- Side plate of a forklift carriage: it joins two rollers to the bars on which the load hangs.
- Datum: the lower roller's axis, x forwards, z up.
- Rollers 149 in diameter run in a mast rail at z = 0 and 760. Their turned stubs have spigots 49.6 in diameter and 24 long, welded in. Each roller presses with 37 kN, centred 26 from the plate's face.
- Two load bars, 50 thick, are welded on with their rear faces at x = 106, at z 165 to 305 and 660 to 800. They pass in front of the rail, whose front is at x = 100.
- A chain yoke is welded to the inner face at z 5 to 55, from x = 30 to the front edge.
- Plastic guide pads, 130 x 60, are centred at z = 120 and 640, each on two M8 screws 80 apart.
- Parts fixed to that rail begin at x = -82.
- Indoors, dusty; 60 a year.

The rollers' couple enters the plate through the bars. The moment peaks at the middle of the lower bar: 37 kN x 0.235 m = 8.7 kN m. A plate 184 wide and 30 thick has a modulus of 169 cm³ and sees about 51 MPa.

The 30 mm is there for the stubs. Each brings in 37 kN x 0.041 m = 1.5 kN m of bending across the plate, reckoned to the middle of its thickness, and the 24 mm spigot sits wholly inside the thickness, with room behind it for the weld. The holes are 50 mm.

The front edge is at x = 106, so the bars clear the rail by 6 mm. The rear edge is at -78, 4 mm from the parts fixed to the rail. The plate runs 85 mm past each roller axis, which leaves 60 mm of steel beyond the holes. It is cut from S355 plate, with corners of radius 15 and four M8 threads for the pads.

The model, in OpenSCAD:

```openscad
// Carriage plate, drawn flat: x is forwards, y is up (the brief's z) and the thickness runs along z.
//
// The lower roller's axis, the brief's datum, is at x = 2044, y = 685.

$fn = 96;
eps = 0.1;

SOLE_Z = 35;
SOLE_T = 25;
FLOOR_Z = SOLE_Z + SOLE_T;
LIFTED = 440;
FREE_STROKE = 1200;
RAIL_X = 2044;
RAIL_W = 200;
RAIL_X0 = RAIL_X - RAIL_W / 2;
FOOT_T = 40;
BOTTOM_T = 60;
FOOT_Z = FLOOR_Z + FOOT_T;
STAGE_Z = FOOT_Z + BOTTOM_T;
INNER_Z = 3490;
STUB_HOLE = 50;
GUIDE_PAD_OFF = 120;
GUIDE_PAD_SCREWS = [-40, 40];
CARRIAGE_T = 30;
CARRIAGE_Z0 = STAGE_Z + LIFTED;
CARRIAGE_Z1 = INNER_Z - 2 * FREE_STROKE + LIFTED;
CARRIAGE_ROLLERS = [CARRIAGE_Z0 + 85, CARRIAGE_Z1 - 85];
CARRIAGE_PADS = [CARRIAGE_ROLLERS[0] + GUIDE_PAD_OFF, CARRIAGE_ROLLERS[1] - GUIDE_PAD_OFF];
BAR_X = 2150;

module oblong(x0, x1, y0, y1, radius) {
    translate([x0, y0])
        offset(r = radius)
            offset(delta = -radius)
                square([x1 - x0, y1 - y0]);
}

module holes(d, xs, ys, thick) {
    for (x = xs, y = ys)
        translate([x, y, -eps])
            cylinder(d = d, h = thick + 2 * eps);
}

module slab(x0, x1, y0, y1, thick, radius) {
    linear_extrude(height = thick)
        oblong(x0, x1, y0, y1, radius);
}

difference() {
    slab(RAIL_X0 + 22, BAR_X, CARRIAGE_Z0, CARRIAGE_Z1, CARRIAGE_T, 15);
    holes(STUB_HOLE, [RAIL_X], CARRIAGE_ROLLERS, CARRIAGE_T);
    holes(8, [for (x = GUIDE_PAD_SCREWS) RAIL_X + x], CARRIAGE_PADS, CARRIAGE_T);
}
```
